Where a drone's leg meets its landing skid, one piece must grip both tubes. Datum: the skid's axis, with heights measured along the leg.
- Skid: 19.05 mm tube that runs through. Leg: 20 mm tube at right angles to it, ending 21 mm above the datum.
- Each tube has a 3.1 mm hole square to both axes, for a 3 mm spring pin 26 mm long: the skid's at 0, the leg's at 31 mm.
- The ground is 18 mm below the skid's axis.
- Rough landing: 390 N upward, at 20° to the leg.
- The tubes vary slightly in diameter, and there must be no rattle.
- Mud, water, farm chemicals.
- 4,000 a year.

A shape that wraps two crossing tubes is dear to machine and simple to mould. PA6-GF30 takes the knocks and the chemicals.

The skid passes through a 26 mm barrel, 30 mm long, which stays 5 mm off the ground. The leg stands in a 27 mm collar that rises to 52 mm. Both walls are about 3.5 mm.

To take up the tubes' tolerance, a slit runs through the collar and on into the top of the barrel, 1.4 mm wide where it leaves the skid's bore and 2.1 mm at the top for draft. Two M3 screws through ears beside the collar close it on the leg. A third crosses at 14.5 mm, in the space between skid and leg, and closes the barrel on the skid. The two spring pins then fix position and angle.

A moulded bore needs draft. The skid's bore tapers from both ends toward the middle. The leg's seat would grip at one end only, so it is moulded undersize and milled straight to 20.04 mm.

The part in CadQuery (millimetres):

```python
"""Skid tee."""

import math
import cadquery as cq

DRAFT = 0.6
SKID_D = 19.05
LEG_D = 20
LEG_START = 21
COLLAR_D = 26
TEE_H, TEE_W, TEE_EAR, TEE_WAIST = 52, 30, 6.5, 7
TEE_SCREWS, TEE_WAIST_Z = [(-17.5, 45), (17.5, 45)], 14.5
SPRING_PIN_D = 3
TEE_PIN_Z = 31
UP, DOWN = (0, 0, 1), (0, 0, -1)


def slope(length, angle=DRAFT):
    return length * math.tan(math.radians(angle))


def boss(d, at, along, length, taper):
    return cq.Solid.makeCone(d / 2, d / 2 - slope(length, taper), length, cq.Vector(*at), cq.Vector(*along))


TEE_BORE = LEG_D + 0.04

tee = (
    cq.Workplane("XY")
    .polyline([
        (0, -TEE_W / 2),
        (COLLAR_D / 2 - 3, -TEE_W / 2),
        (COLLAR_D / 2, 1 - TEE_W / 2),
        (COLLAR_D / 2, TEE_W / 2 - 1),
        (COLLAR_D / 2 - 3, TEE_W / 2),
        (0, TEE_W / 2),
    ])
    .close()
    .revolve(360, (0, 0, 0), (0, 1, 0))
)

# Revolves (radius, z) points about Z.
collar = (
    cq.Workplane("XZ")
    .polyline([
        (0, LEG_START - 3),
        (TEE_WAIST - 1, LEG_START - 3),
        (COLLAR_D / 2 + 0.5, LEG_START - 1),
        (COLLAR_D / 2 + 0.5, TEE_H),
        (0, TEE_H),
    ])
    .close()
    .revolve(360, (0, 0, 0), (0, 1, 0))
)
waist = (
    cq.Workplane("YZ")
    .center(0, (LEG_START + 2) / 2)
    .rect(24, LEG_START + 2)
    .extrude(TEE_WAIST, both=True, taper=2)
)
ears = (
    cq.Workplane("YZ", origin=(0, 0, TEE_H - 7))
    .placeSketch(cq.Sketch().rect(44, 12).vertices().fillet(3))
    .extrude(TEE_EAR, both=True, taper=2)
)
tee = tee.union(collar).union(waist).union(ears)

# The leg's bore, the bevel at its mouth and the slit.
bore = cq.Workplane("XY", origin=(0, 0, LEG_START)).circle(TEE_BORE / 2).extrude(TEE_H)
slit = (
    cq.Workplane("XZ")
    .polyline([
        (-0.6, 0),
        (0.6, 0),
        (0.6 + slope(TEE_H, 0.52), TEE_H),
        (-0.6 - slope(TEE_H, 0.52), TEE_H),
    ])
    .close()
    .extrude(24, both=True)
)
tee = tee.cut(boss(LEG_D + 1.6, (0, 0, TEE_H), DOWN, 1.5, 45)).cut(bore).cut(slit)

for s in (-1, 1):
    tee = tee.cut(boss(SKID_D + 0.04, (0, 0, 0), (0, s, 0), TEE_W, -0.52))
    for y, z in [*TEE_SCREWS, (0, TEE_WAIST_Z)]:
        tee = tee.cut(boss(3.3, (0, y, z), (s, 0, 0), TEE_WAIST, -DRAFT))
    for y in (-7.5, 7.5):
        tee = tee.cut(boss(4, (s * 3, y, TEE_WAIST_Z + 0.5), (s, 0, 0), TEE_WAIST - 3, -2))

# Through both walls of a tube or collar that stands along Z.
pins = (
    cq.Workplane("YZ")
    .pushPoints([(0, 0), (0, TEE_PIN_Z)])
    .circle(SPRING_PIN_D / 2)
    .extrude(COLLAR_D, both=True)
)
tee = tee.cut(pins)

result = tee
```
